The carrier joins a motor to the back of a portable vacuum pump, encloses their coupling and holds the carrying handle. Datum: pump axis and the case's rear face; all distances in mm, backward from that face.

- Case: 85.96 register, 5.5 long; M5 threads at radius 52, at top, bottom and both sides. Screw bosses stand 10 proud, up to 42.2 from the axis.
- Motor: IEC 56 B14, flange face at 44, spigot 50, four M5 on a 65 circle at 45°. Allow 4 kg with its fittings, centred at about 129.
- Coupling: 30 diameter, between 6.5 and 34. Its set screws, at 11.5 and 29, must be reachable from below.
- Handle: two upright 8 mm legs at 7, 41.5 either side of the axis, ending 26 above it, each with a 3 mm cross pin 32 above. The pin's hole in the right leg is a slot, 3.1 wide and 4.6 long across the pump. The bent span varies by ±0.65.

People lift the pump by this handle; allow 160 N upward. Oil drips must drain out. Volume is 1,000 a year.

Shaft alignment comes first. The carrier is a bell with an 86 mm bore for the case and a 50 mm bore for the motor, both open to the front, so one setting can cut them on one axis. The large bore is 11 mm deep, because the case's bosses reach further out than the bell's 42 mm inside radius.

Gravity die casting in A356 gives bell, flange and handle sockets in one piece, with 1.5 to 2° of draft. The main wall is 4.5 mm. Lifted at twice its weight, the motor bends the bell with 78 N × 118 mm = 9.2 Nm. On about 20,000 mm³ at the thinned front that is 0.5 MPa, so strength does not set the wall.

The left handle socket is round, 8.1 mm, and locates the handle. The right one is a slot 9.6 mm long, which takes up ±0.75 mm of span. Each cross pin bears 80 N, half of it on 3 × 2.95 mm of aluminium, or 4.5 MPa.

An 8 mm slot underneath drains the bell and gives access to both set screws, to the front one once the lowest flange screw is out.

The part in FreeCAD (millimetres):

```python
"""Motor carrier.

The origin is on the pump's axis at the case's rear face. Seen from the front, x is to the right and y is up;
z points to the front, so the part lies at negative z. CASE_Y, MOTOR_Y and HANDLE_Y count backward from the
front of the pump's cover flange, 76 mm ahead of the origin."""

import FreeCAD as App
import Part
from FreeCAD import Vector
from math import atan2, cos, pi, radians, sin, sqrt, tan

DOWN = Vector(0, 0, -1)


def polar(r, angle):
    return (r * cos(radians(angle)), r * sin(radians(angle)))


CLEAR = {3: 3.4, 4: 4.5, 5: 5.5, 8: 9}
SPOT_D, SPOT_DEPTH = 10, 1
DRAFT = 1.5
EDGE_BREAK = 0.3  # on cut edges that a hand meets
CASE_Y = 76
REGISTER_D = 86
TIE_BOSS_L = 10
REGISTER_DEPTH = TIE_BOSS_L + 1  # the carrier is bored past the case's bosses
CARRIER_SCREWS = [polar(52, a) for a in (0, 90, 180, 270)]
MOTOR_Y = 120
MOTOR_SPIGOT = 50
MOTOR_SCREWS = [polar(65 / 2, a) for a in (45, 135, 225, 315)]
CARRIER_L, CARRIER_R, CARRIER_T = MOTOR_Y - CASE_Y, 50, 7
BELL_R, BELL_WALL, BELL_FLOOR = 42, 4.5, 5
BELL_SLOT, BELL_SLOT_W = (13, 29), 8  # underneath: it drains the bell and shows the coupling's gap and set screws
ROD_D = 8
HANDLE_Y = 83
HANDLE = [(41.5, 26), (41.5, 44.5), (48.5, 68), (48.5, 110.5)]  # corners of one half, from the axis
SOCKET_W, SOCKET_L, SOCKET_TOP, PIN_Z, PIN_D = 15, 14, 41, 32, 3
LEG_FLOAT = 1.5  # the right socket is a slot, like the pin hole in the leg itself, to take up the scatter of the bent span; the pin holes here are round


def holes(places, d, z, depth):
    """Cylinders that go down from z, to be cut away."""
    return [Part.makeCylinder(d / 2, depth, Vector(x, y, z - depth)) for x, y in places]


def edges_at(part, z):
    return [e for e in part.Edges if abs(e.BoundBox.ZMin - z) + abs(e.BoundBox.ZMax - z) < 0.01]


def rim_at(part, z):
    """The outline of the flat face at that height."""
    flat = [f for f in part.Faces if abs(f.BoundBox.ZMin - z) + abs(f.BoundBox.ZMax - z) < 0.01]
    return max(flat, key=lambda f: f.Area).OuterWire


CENTRE = [(0, 0)]
HANDLE_PINS = [(side * HANDLE[0][0], PIN_Z) for side in (-1, 1)]
SOCKETS = [Vector(x, SOCKET_TOP, CASE_Y - HANDLE_Y) for x, _ in HANDLE_PINS]
SOCKET_D, SOCKET_DEPTH = ROD_D + 0.1, SOCKET_TOP - HANDLE[0][1] + 0.5


def line(a, b):
    return Part.LineSegment(a, b).toShape()


def arc(a, b, c):
    return Part.Arc(a, b, c).toShape()


def slot(start, end, width, depth):
    """A slot between two centres, to be cut away along y."""
    along = (end - start).normalize() * (width / 2)
    side = along.cross(Vector(0, 1, 0))
    outline = Part.Wire([
        line(start + side, end + side),
        arc(end + side, end + along, end - side),
        line(end - side, start - side),
        arc(start - side, start - along, start + side),
    ])
    return Part.Face(outline).extrude(Vector(0, depth, 0))


def flange_outline(inset):
    """A disc with four rounded lugs, and fillets between them."""
    lug, blend = 12.6 / 2, 2.5
    reach = CARRIER_SCREWS[0][0]
    # centre of the fillet beside a lug
    y = lug + blend
    x = sqrt((CARRIER_R + blend) ** 2 - y ** 2)
    a = atan2(y, x)
    middle = a / 2 - 3 * pi / 4
    r, w, f = CARRIER_R - inset, lug - inset, blend + inset
    mx, my = x + f * cos(middle), y + f * sin(middle)
    points = [
        (r * cos(a), -r * sin(a)), (mx, -my), (x, -w),
        (reach, -w), (reach + w, 0), (reach, w),
        (x, w), (mx, my), (r * cos(a), r * sin(a)),
        polar(r, 45), (r * sin(a), r * cos(a)),
    ]
    edges = []
    for angle in (0, 90, 180, 270):
        turn = App.Rotation(Vector(0, 0, 1), angle)
        p = [turn.multVec(Vector(px, py, 0)) for px, py in points]
        edges += [
            arc(p[0], p[1], p[2]),
            line(p[2], p[3]),
            arc(p[3], p[4], p[5]),
            line(p[5], p[6]),
            arc(p[6], p[7], p[8]),
            arc(p[8], p[9], p[10]),
        ]
    return Part.Wire(edges)


def socket_outline(inset):
    """A rectangle with round corners, centred on x = 0."""
    r = 2
    x, top, bottom = SOCKET_W / 2 - r, SOCKET_TOP - r, SOCKET_TOP - 22 + r
    corners = []
    for cx, cy, start in ((x, top, 0), (-x, top, 90), (-x, bottom, 180), (x, bottom, 270)):
        corners.append([Vector(cx, cy, 0) + Vector(*polar(r - inset, start + t), 0) for t in (0, 45, 90)])
    edges = []
    for i, corner in enumerate(corners):
        edges.append(arc(*corner))
        edges.append(line(corner[2], corners[(i + 1) % 4][0]))
    return Part.Wire(edges)


def drafted(outline, depth, taper):
    """A solid that goes down from z = 0 and narrows."""
    low = outline(depth * tan(radians(taper)))
    low.translate(Vector(0, 0, -depth))
    return Part.makeLoft([outline(0), low], True, True)


def drafted_cone(r, depth):
    return Part.makeCone(r, r - depth * tan(radians(DRAFT)), depth, Vector(0, 0, 0), DOWN)


def carrier_casting():
    carrier = drafted(flange_outline, CARRIER_T, 2)
    carrier = carrier.fuse(drafted_cone(BELL_R + BELL_WALL, CARRIER_L)).removeSplitter()
    root = max(edges_at(carrier, -CARRIER_T), key=lambda e: e.Length)
    carrier = carrier.makeFillet(1.5, [root])
    # sockets for the handle
    socket = drafted(socket_outline, SOCKET_L, 2)
    for x, _ in HANDLE_PINS:
        carrier = carrier.fuse(socket.translated(Vector(x, 0, 0)))
    carrier = carrier.removeSplitter()
    carrier = carrier.cut(drafted_cone(BELL_R, CARRIER_L - BELL_FLOOR))
    return carrier.makeFillet(2, edges_at(carrier, BELL_FLOOR - CARRIER_L))


floor = BELL_FLOOR - CARRIER_L
carrier = carrier_casting()
for z in (0, -CARRIER_L):
    carrier = carrier.makeChamfer(EDGE_BREAK, rim_at(carrier, z).Edges)
carrier = carrier.cut(holes(CENTRE, REGISTER_D, 0, REGISTER_DEPTH))
carrier = carrier.cut(holes(CENTRE, MOTOR_SPIGOT, floor, BELL_FLOOR))
carrier = carrier.cut(holes(MOTOR_SCREWS, CLEAR[5], floor, BELL_FLOOR))
carrier = carrier.cut(holes(MOTOR_SCREWS, SPOT_D, floor, SPOT_DEPTH))
carrier = carrier.cut(holes(CARRIER_SCREWS, CLEAR[5], 0, CARRIER_T))
carrier = carrier.cut(holes(CARRIER_SCREWS, SPOT_D, SPOT_DEPTH - CARRIER_T, 2))
carrier = carrier.cut(Part.makeCylinder(SOCKET_D / 2, SOCKET_DEPTH, SOCKETS[0], Vector(0, -1, 0)))
half_float = Vector(LEG_FLOAT / 2, 0, 0)
carrier = carrier.cut(slot(SOCKETS[1] - half_float, SOCKETS[1] + half_float, SOCKET_D, -SOCKET_DEPTH))
carrier = carrier.cut(holes(HANDLE_PINS, PIN_D, 0, SOCKET_L))
slot_ends = [Vector(0, -BELL_R - BELL_WALL, -z) for z in BELL_SLOT]
carrier = carrier.cut(slot(slot_ends[0], slot_ends[1], BELL_SLOT_W, BELL_WALL + 2))

result = carrier.removeSplitter()
Part.show(result)
```
